The camera arms of a walker are chains of cross rods joined by pairs of side plates. Design the shorter plate; a walker takes six, so 30 a year.

Each pair joins two parallel rods, 80 mm apart between axes. The rods are 10 mm across and 37 mm long, with an M4 thread in each end; a plate lies flat against the rod ends on either side. M4 button head screws, set with threadlocker and tightened to 2.5 N m, keep the rods from turning in the plates.

The worst place is the foot of the upper arm. There a 2 g knock on the camera puts about 4 N m into the pair, fore and aft or sideways. The arm should stay light and slim, because it stands in the patient's view, and a hand may brush along its edges.

Fore and aft, each plate takes half the moment on edge. At a screw hole, 2 N m on a plate 20 × 3 mm gives 10 MPa. Sideways the pair works as a frame with its plates 40 mm apart, so 4 N m becomes 100 N of pull in one and push in the other. Strength is ample; the 3 mm thickness is there to keep the plates flat and stiff under their screw heads.

Fore and aft, each plate must also pass its 2 N m to the rod by friction alone. Tightened to 2.5 N m, an M4 screw presses with about 3 kN. At a friction of 0.15, bare metal then holds 1.6 N m at the rod end and 1.3 N m under the head, 2.9 N m in all. Paint there would creep and slacken so short a screw, so both faces must stay bare in a 10 mm circle round each hole.

The plates are laser-cut from 6061-T6 and weigh about 15 g each. Each follows a shallow arc that rises 4 mm in the middle. The ends are fully round, so a hand meets no corner in the outline, and black paint keeps the arm quiet in the patient's view. Square edges would come sharp off the laser and could cut a hand that brushes along them, so the rims of both faces are rounded by 0.5 mm all round before painting.

The two holes are 4.5 mm. A plate can be turned over, so one shape serves both sides of an arm.

CAD program (build123d, mm):

```python
"""Short link."""

from functools import cache
from build123d import *

CLEAR = {3: 3.4, 4: 4.5, 5: 5.5, 6: 6.6}  # clearance holes
THICK = 3
LINK_W = 20
LINK_RIM = 0.5  # rounds the outline on both faces, before painting: a hand may brush along it
SHORT_LINK = 80
Z = Vector(0, 0, 1)
UP = (Align.CENTER, Align.CENTER, Align.MIN)


def at(point, z=Z, x=None):
    return Location(Plane(origin=Vector(point), x_dir=x, z_dir=z))


def ear_points(x, span, z):
    return [(x - span / 2, z), (x + span / 2, z)]


def pegs(points, d, length, way=Z, mode=Mode.ADD):
    with Locations(*[at(p, way) for p in points]):
        Cylinder(d / 2, length, align=UP, mode=mode)


def holes(points, d, depth, way=Z, mouth=0):
    """Holes from the points along way; mouth is the diameter of a 90 degree countersink or lead-in."""
    pegs(points, d, depth, way, Mode.SUBTRACT)
    if mouth:
        with Locations(*[at(p, way) for p in points]):
            Cone(mouth / 2, d / 2, (mouth - d) / 2, align=UP, mode=Mode.SUBTRACT)


def curved_link(length, bow):
    with BuildPart() as link:
        with BuildSketch():
            with BuildLine(mode=Mode.PRIVATE) as middle:
                ThreePointArc((-length / 2, 0), (0, bow), (length / 2, 0))
            SlotArc(middle.wire(), LINK_W)
        extrude(amount=THICK, dir=Z)
        levels = link.edges().group_by(Axis.Z)
        fillet([*levels[0], *levels[-1]], LINK_RIM)
        holes(ear_points(0, length, 0), CLEAR[4], THICK)
    return link.part


@cache
def make_short_link():
    return curved_link(SHORT_LINK, 4)


result = make_short_link()
```
